This hub carries an encoder's glass disc on the end of a motor shaft. Datum is the rear face of the shaft bearing's inner ring, z rearward.

The inner ring is 12 mm in the bore and 17.1 mm outside, and the hub may rest on it. The shaft's stub is Ø7.98, ends at z 5.35 and has an M3 thread, 7 mm deep. The disc is 36 mm across and 1 mm thick, with a 12 mm bore, and weighs 2.2 g. Its front face belongs at z 9.35. It is nudged true with the shaft turning, after the hub is fixed, and then bonded.

Around the hub, a fixed plate with a 24 mm hole reaches z 2, and an LED carrier stands at radius 11.4 up to z 7.65. A circuit board lies at z 12.35. The shaft accelerates at up to 80,000 rad/s² and runs at 6,000 rpm. We need 60,000 a year.

Nudging centres the disc, but its wobble comes straight from this part, so bore, end face and disc seat are turned in one chucking, from 6061-T6 bar.

The hub is Ø15, resting on the inner ring, and opens to a Ø20 flange, 1.5 mm thick, that supports the disc. The flange's rim stays 1.4 mm inside the LED carrier's radius. The spigot is 11.8 mm, which leaves 0.1 mm all round for centring the disc and for its glue.

The bore is 8 mm and 6 mm deep, so the stub ends 0.65 mm short of the web. The central M3 screw therefore clamps the hub on the bearing ring, not on the stub. Friction is enough to drive it: the disc needs about 0.03 N m at full acceleration, and 1,000 N of clamping gives about 1 N m.

The screw's head sits in a Ø6 counterbore on a 2 mm web. It ends at z 11, 1.35 mm below the board.

CAD program (build123d, mm):

```python
"""Disc hub."""

from build123d import *

FRONT_L = 17
SHELL_L = 40
REAR_T = 4.5
Z_SHELL = FRONT_L
Z_REAR = Z_SHELL + SHELL_L
Z_COVER = Z_REAR + REAR_T
M3_CLEAR = 3.4
BEARING_NIP = 0.15  # the fixed bearing stands proud of its seat, so that the retainer clamps even the narrowest one
Z_RETAINER = Z_HUB = Z_COVER + BEARING_NIP
STUB_D = 8
GLUE_GAP = 0.2  # on the diameter; it also lets the code disc be centred
HUB_D, HUB_FLANGE_D, HUB_FLANGE_T, HUB_BORE_L, HUB_WEB, HUB_HEAD_D = 15, 20, 1.5, 6, 2, 6
DISC_BORE = 12
DISC_T = 1
Z_DISC = 71


def half_section(*points):
    """The (radius, z) outline of a round body."""
    with BuildSketch(Plane.XZ) as section:
        Polygon(*points, align=None)
    return section.sketch


HUB_L = Z_DISC - Z_HUB + DISC_T + 0.2


def hub_outline():
    """(radius, z) of the hub's outside, from the bearing to the disc's spigot."""
    seat, spigot = Z_DISC - Z_HUB, (DISC_BORE - GLUE_GAP) / 2
    return [(HUB_D / 2 - 0.3, 0), (HUB_D / 2, 0.3), (HUB_D / 2, seat - HUB_FLANGE_T), (HUB_FLANGE_D / 2, seat - HUB_FLANGE_T), (HUB_FLANGE_D / 2, seat),
            (spigot, seat), (spigot, HUB_L - 0.3), (spigot - 0.3, HUB_L)]


with BuildPart() as hub:
    revolve(half_section((0, 0), *hub_outline(), (0, HUB_L)), Axis.Z)
    revolve(half_section((0, 0), (STUB_D / 2 + 0.3, 0), (STUB_D / 2, 0.3), (STUB_D / 2, HUB_BORE_L), (M3_CLEAR / 2, HUB_BORE_L), (M3_CLEAR / 2, HUB_BORE_L + HUB_WEB),
                         (HUB_HEAD_D / 2, HUB_BORE_L + HUB_WEB), (HUB_HEAD_D / 2, HUB_L), (0, HUB_L)), Axis.Z, mode=Mode.SUBTRACT)

result = hub.part
```
